Two shaft ends face each other in a servo, the output's tail and a potentiometer's shaft, and must turn as one without any play. Both are 6 mm round with a flat 1.5 mm from the axis. Each flat is 4.5 mm long, and the ends stand 0.5 mm apart. The axes may be a little offset, up to 0.2 mm, and that mustn't load the sensor's bush. The torque is just the sensor's 2 mN m of drag. A 15.5 mm bore surrounds the place, and the joint should push on and pull off by hand. Quantity: 50 a year.

Play here would show up directly as an error in the lever's angle, while the torque is next to nothing. So the coupler is a spring rather than a rigid sleeve.

It is a tube with the shafts' flatted outline, 0.2 mm closer than they are, and a 1 mm slit opposite the flat. Pushed on, its two jaws open and press both shafts onto the flat. That takes up all play, and the jaws can give when the axes are offset.

The wall is 1.3 mm, thin enough to spring open; I estimate 0.75% of strain, which PETG takes. It is printed solid, standing on one end, so the jaws bend along the layers and don't pull them apart.

At 9 mm it is 0.5 mm shorter than the two flats with their gap, so it grips 4.25 mm of each and never climbs onto the full round. Chamfers of 0.3 mm at both mouths help it on.

CAD program (CadQuery, mm):

```python
"""Sensor coupler. Slit sleeve whose two jaws press the shafts of output and sensor onto its flat, so that it has no play and yields to an offset"""

import math

import cadquery as cq

EDGE_BREAK = 0.3
POT_SHAFT_D = 6
POT_FLAT = 1.5
COUPLER_L, COUPLER_WALL, COUPLER_SLIT, COUPLER_GRIP = 9, 1.3, 1, 0.2  # its bore is COUPLER_GRIP closer than the shafts: 0.75% of strain


def flatted(d, flat):
    """A round with a flat that faces +X, so far from the axis."""
    half = math.sqrt((d / 2) ** 2 - flat**2)
    return cq.Workplane("XY").moveTo(flat, half).threePointArc((-d / 2, 0), (flat, -half)).close()


bore, flat = POT_SHAFT_D - COUPLER_GRIP, POT_FLAT - COUPLER_GRIP / 2
coupler = (
    flatted(bore + 2 * COUPLER_WALL, flat + COUPLER_WALL)
    .extrude(COUPLER_L)
    .cut(flatted(bore, flat).extrude(COUPLER_L))
)
bore_edges = [edge for end in coupler.faces("|Z").vals() for edge in end.innerWires()[0].Edges()]
coupler = coupler.newObject(bore_edges).chamfer(EDGE_BREAK)
slit = (
    cq.Workplane("XY")
    .box(POT_SHAFT_D, COUPLER_SLIT, COUPLER_L, centered=(False, True, False))
    .translate((-POT_SHAFT_D, 0, 0))
)

result = coupler.cut(slit)
```
